The plastic front cover of a 520 kg driverless vehicle ends in a skirt with a rubber switching edge round its rim. Something firm must stand behind both, so that the rubber is squeezed and the skirt does not give way.

Sizes from the vehicle's middle, x forward, z from the floor:
- The skirt's inner face at z = 52 is flat at x = 506.3 out to y = 229 on both sides, turns through corners of 111 mm radius, and runs back at y = 340.3. It leans out 1 degree downward.
- The rubber spans z = 22 to 36.
- Four M4 screws hold the skirt, at z = 44: two in front at y = -200 and 200, two in the sides at x = 323.
- It can be fixed to a steel cross wall at x = 303 (from z = 35 up) and to four 6 mm struts behind the front, at y = -185, -79, 79 and 185.
- Push: up to 770 N, where the tyres slip. 200 a year.

What is asked for is a hoop that follows the skirt. A strip of S235, 26 x 4 mm and about 985 mm long, is laser-cut, rolled at its two corners and welded to struts and cross wall.

It stands from z = 26 to 52: 10 mm of it back the rubber, and the screws at z = 44 still have 6 mm of steel above them. The strip is upright while the skirt leans, so they touch at the top and part by 0.5 mm at the bottom. The 4 mm take an M4 thread of more than five turns, tapped in a jig.

Between the middle struts, 152 mm apart face to face, 770 N give 770 x 152 / 8 / 69 mm³ = 211 MPa, just under yield at 235. The corners have no strut, and a hard knock there may bend them; that is to be tested.

CAD program (CadQuery, mm):

```python
"""Front carrier."""

import math
import cadquery as cq

BASE_FRONT = 505
BASE_HALF = 339
BASE_TOP = 300
BASE_WALL = 3
BASE_DRAFT = 1
BASE_FRONT_BEND = 110
END_SCREW_X = 323
END_SCREW_Y = 200
RIM_SCREW_D = 4
RIM_SCREW_Z = 44
CARRIER_Z = (26, 52)
CARRIER_T = 4
PLATE = 6
BULKHEAD_X = 297


def spread(z):
    """How far the draft takes the base cover out at that height."""
    return (BASE_TOP - z) * math.tan(math.radians(BASE_DRAFT))


CARRIER_INSET = round(BASE_WALL - spread(CARRIER_Z[1]), 1)  # of its outer face


def end_block(inset):
    """A solid block within the end wall, from the bulkhead's plate to the nose."""
    reach, (low, high) = BULKHEAD_X + PLATE, CARRIER_Z
    return (
        cq.Workplane("XY", origin=(reach, 0, low))
        .box(BASE_FRONT - inset - reach, 2 * (BASE_HALF - inset), high - low, centered=(False, True, False))
        .edges("|Z and >X")
        .fillet(BASE_FRONT_BEND - inset)
    )


def carrier_blank():
    """The hoop before its holes."""
    return end_block(CARRIER_INSET).cut(end_block(CARRIER_INSET + CARRIER_T))


def rim_holes():
    """The screws that draw an end cover's skirt onto the bumper's carrier."""
    nose = (
        cq.Workplane("YZ", origin=(BASE_FRONT - CARRIER_INSET, 0, 0))
        .pushPoints([(-END_SCREW_Y, RIM_SCREW_Z), (END_SCREW_Y, RIM_SCREW_Z)])
        .circle(RIM_SCREW_D / 2)
        .extrude(-(CARRIER_T + 0.1))
    )
    sides = (
        cq.Workplane("XZ")
        .center(END_SCREW_X, RIM_SCREW_Z)
        .circle(RIM_SCREW_D / 2)
        .extrude(BASE_HALF + 10, both=True)
    )
    return nose, sides


part = carrier_blank()
for holes in rim_holes():
    part = part.cut(holes)

result = part
```
